- Carries the rotor and propeller of an outer-rotor motor. Heights are from the motor's mounting face.
- Bearings: bore 6, inner ring 7.8 across, at 2 to 6 and 19 to 23 mm. The shaft must slide into them by hand.
- Rotor cap: bore 6, from 24 to 30.5 mm, fixed for life.
- Propeller: bore 5.03, standing on the cap up to 39.5 mm. Above it an M5 locking nut, 7.1 high, is set to 2 N m.
- Below the lower bearing, an M3 screw and a washer 9 across squeeze an O-ring of 1 mm cord to 0.85.
- Loads: 45 N lift, 0.9 N m peak, 14,500 rpm.
- Outdoor use without seals.
- Yearly need: 200,000.

Bearing seats and a press seat on one axis call for a turned and ground piece. Stainless 420 can be hardened for the bearings and resists damp.

The journal is 5.99, so it slides in the 6 mm rings. A collar, 7.5 across and 1 high, rests on the upper inner ring without touching its shield, and sets the cap's height. Above it the seat is 6.03, for 0.03 of press in the cap.

At 30 mm the shaft steps down to 5. That is 0.5 below the cap's top, so the propeller bears on the cap and not on the step. A relief 3.8 across ends the M5 thread inside the hub. The nut pulls about 2 kN, or 2,000 / 11.3 = 176 MPa there.

The top, at 48.5, stands 1.9 above the nut. The lower end stops at 1.15, which leaves the O-ring its 0.85. It is tapped M3, 5.5 deep.

The part in FreeCAD (millimetres):

```python
"""Shaft."""

import FreeCAD as App
import Part
from FreeCAD import Vector

BEARING_BORE = 6
LOWER_BEARING = 2
JOURNAL = BEARING_BORE - 0.01
STATOR_H = 15
STATOR_Z = 8
STATOR_TOP = STATOR_Z + STATOR_H
COLLAR_D, COLLAR_H, PRESS = 7.5, 1, 0.03
CAP_Z = STATOR_TOP + COLLAR_H
O_RING_GAP = 0.85
SHAFT_Z, SHAFT_STEP, SHAFT_TOP, PROP_SHAFT = LOWER_BEARING - O_RING_GAP, 30, 48.5, 5
RELIEF_Z, RELIEF_W, RELIEF_D, SHAFT_THREAD, SHAFT_DRILLED = 36.5, 2, 3.8, 5.5, 7.5
CHAMFER = 0.3


def turned(profile):
    """The half section (radius, z) of a round piece."""
    points = [Vector(x, 0, z) for x, z in profile]
    return Part.Face(Part.makePolygon(points + points[:1]))


r, seat, top, c = JOURNAL / 2, (BEARING_BORE + PRESS) / 2, PROP_SHAFT / 2, CHAMFER
half = turned([(0, SHAFT_Z), (r - c, SHAFT_Z), (r, SHAFT_Z + c), (r, STATOR_TOP), (COLLAR_D / 2, STATOR_TOP), (COLLAR_D / 2, CAP_Z), (seat, CAP_Z),
               (seat, SHAFT_STEP - c), (seat - c, SHAFT_STEP), (top, SHAFT_STEP), (top, RELIEF_Z), (RELIEF_D / 2, RELIEF_Z), (RELIEF_D / 2, RELIEF_Z + RELIEF_W),
               (top, RELIEF_Z + RELIEF_W), (top, SHAFT_TOP - 0.5), (top - 0.5, SHAFT_TOP), (0, SHAFT_TOP)])  # M5 above the relief
shaft = half.revolve(Vector(0, 0, 0), Vector(0, 0, 1), 360)
shaft = shaft.cut(Part.makeCylinder(1.5, SHAFT_THREAD, Vector(0, 0, SHAFT_Z)))  # M3
shaft = shaft.cut(Part.makeCylinder(1.25, SHAFT_DRILLED, Vector(0, 0, SHAFT_Z)))

result = shaft
Part.show(result)
```
